The bonnet joins a valve's body to its air actuator and houses the closing spring; 5,000 are made a year, and heights are from its underside, which rests on a 21.5 mm ring with a 12.95 mm hub 5 mm tall. A nut of 19 mm bore and 25.6 mm inner width presses down at 2.5 mm with 16 kN; a spring of 11.2 mm outside and up to 153 N stands on a 12 mm washer whose top is at 7.5 mm and rises 1.3 mm, and needs 23.5 mm when shut; the 5.92 mm stem carries an O-ring between 32.3 and 35.2 mm. The cylinder, of 15 mm bore, swivels on a shoulder at 15 mm, sealed by a 14.5 × 1.2 O-ring at 26.4 to 28 mm against 8.2 bar, under a 15 mm circlip with its underside at 29.4 mm; the piston's washer comes down to 36.8 mm, and a failed bellows below must show outside.

The spring sets the inside: a 12 mm bore with its roof at 31 mm, widened to 13 mm below for the hub and the moving washer. Above the roof, a 6.1 mm bore seals on the stem's O-ring, with a taper to lead it in. The top ends at 36 mm, 0.8 mm under the piston's washer.

I turn it from 316 bar, with all bores in one chucking so that stem and spring run true. The flange is 23.6 mm wide; inside its chamfers the nut bears on about 114 mm², or 140 MPa. A dry film there lets the nut slip without turning the bonnet.

The cylinder runs on 14.92 mm. Its O-ring must pass the nose and the circlip groove, so both have 15° lead-ins with rounded edges. The groove's upper side stays square, as the circlip bears there.

A 1.6 mm hole at 10 mm lets gas out if the bellows fails.

CAD program (build123d, mm):

```python
"""Bonnet. The swivel O-ring slides up a lead-in at the nose, and up a second one out of the circlip's groove, on its unloaded side."""

import math
from build123d import *

EDGE = 0.3  # broken edges
LEAD_L, LEAD_IN = 0.7, 0.4  # tapers that an O-ring or a nut passes
RING_LEAD, RING_LEAD_R = 15, 1  # lead-ins that a stretched O-ring slides up, ISO 3601-2: angle to the axis, rounded edge
LEAK_D = 1.6  # leak test holes
SWIVEL_RING = (14.5, 1.2)
SWIVEL_WASHER = (15, 21, 0.5)
WAVE_H = 0.9
CIRCLIP_GROOVE_D, CIRCLIP_SLOT, CIRCLIP_T = 14.3, 1.1, 1  # DIN 471
RECESS_Z = 34.4
RING_T = 2.7
RING_BEAD_H = 0.7
CRUSH_GAP = 0.1  # 16 kN of the nut sink the sealing bead of the ring under the bonnet by 0.03; that ring's flange lands in the body's recess only if the nut is overtightened
RING_Z = RECESS_Z + CRUSH_GAP - RING_BEAD_H
BONNET_Z = RING_Z + RING_T
BONNET_D, SHOULDER_AT = 18.6, 15
FLANGE_D, FLANGE_T, TEST_PORT_AT = 23.6, 2.5, 10
SPIGOT_D, SPIGOT_TIP_D, BONNET_L = 14.92, 13.4, 36
RAMP_D = SWIVEL_RING[0]  # the lead-in out of the circlip's groove starts at the O-ring's bore, over a square flank
HUB_BORE, HUB_BORE_L, SPRING_BORE, ROOF_AT, GUIDE_BORE = 13, 12, 12, 31, 6.1
CYLINDER_Z = BONNET_Z + SHOULDER_AT
FLOOR_AT = 13
FLOOR_Z = CYLINDER_Z + FLOOR_AT
CIRCLIP_Z = FLOOR_Z + SWIVEL_WASHER[2] + WAVE_H
CIRCLIP_SLOT_AT = CIRCLIP_Z + CIRCLIP_T - CIRCLIP_SLOT - BONNET_Z


def half_section(*corners, mode=Mode.ADD):
    """Half the section of a turned piece, from (diameter, height) pairs."""
    return Polygon(*[(d / 2, z) for d, z in corners], align=None, mode=mode)


def groove(d, z, width):
    """Takes a groove of root diameter d out of a half section, from z upward."""
    with Locations((d / 2, z)):
        Rectangle(d, width, align=Align.MIN, mode=Mode.SUBTRACT)


def rims(*places):
    """The round edges at these (diameter, height) pairs."""
    return [e for e in edges().filter_by(GeomType.CIRCLE) for d, z in places
            if abs(2 * e.radius - d) < 0.001 and abs(e.arc_center.Z - z) < 0.001]


def rise(d, angle):
    """Height of a cone that widens by d, at this angle to the face."""
    return d / 2 * math.tan(math.radians(angle))


def lead_edge(tip_d, d, z):
    """Diameter and height at which an O-ring's lead-in, widening downward from tip_d at z, reaches d."""
    return d, z - rise(d - tip_d, 90 - RING_LEAD)


nose, ramp = lead_edge(SPIGOT_TIP_D, SPIGOT_D, BONNET_L), lead_edge(RAMP_D, SPIGOT_D, CIRCLIP_SLOT_AT)
with BuildPart() as bonnet:
    with BuildSketch(Plane.XZ):
        half_section((HUB_BORE, 0), (FLANGE_D, 0), (FLANGE_D, FLANGE_T), (BONNET_D, FLANGE_T), (BONNET_D, SHOULDER_AT),
                     (SPIGOT_D, SHOULDER_AT), ramp, (RAMP_D, CIRCLIP_SLOT_AT), (SPIGOT_D, CIRCLIP_SLOT_AT),
                     nose, (SPIGOT_TIP_D, BONNET_L), (GUIDE_BORE, BONNET_L),
                     (GUIDE_BORE, ROOF_AT + LEAD_L), (GUIDE_BORE + 2 * LEAD_IN, ROOF_AT), (SPRING_BORE, ROOF_AT),
                     (SPRING_BORE, HUB_BORE_L), (HUB_BORE, HUB_BORE_L))
        groove(CIRCLIP_GROOVE_D, CIRCLIP_SLOT_AT, CIRCLIP_SLOT)
    revolve(axis=Axis.Z)
    fillet(rims(nose, ramp), RING_LEAD_R)
    chamfer(rims((HUB_BORE, 0), (FLANGE_D, FLANGE_T)), EDGE)
    with Locations(Plane((0, BONNET_D / 2, TEST_PORT_AT), z_dir=(0, 1, 0))):
        Hole(LEAK_D / 2, BONNET_D / 2)  # shows a failed bellows

result = bonnet.part
```
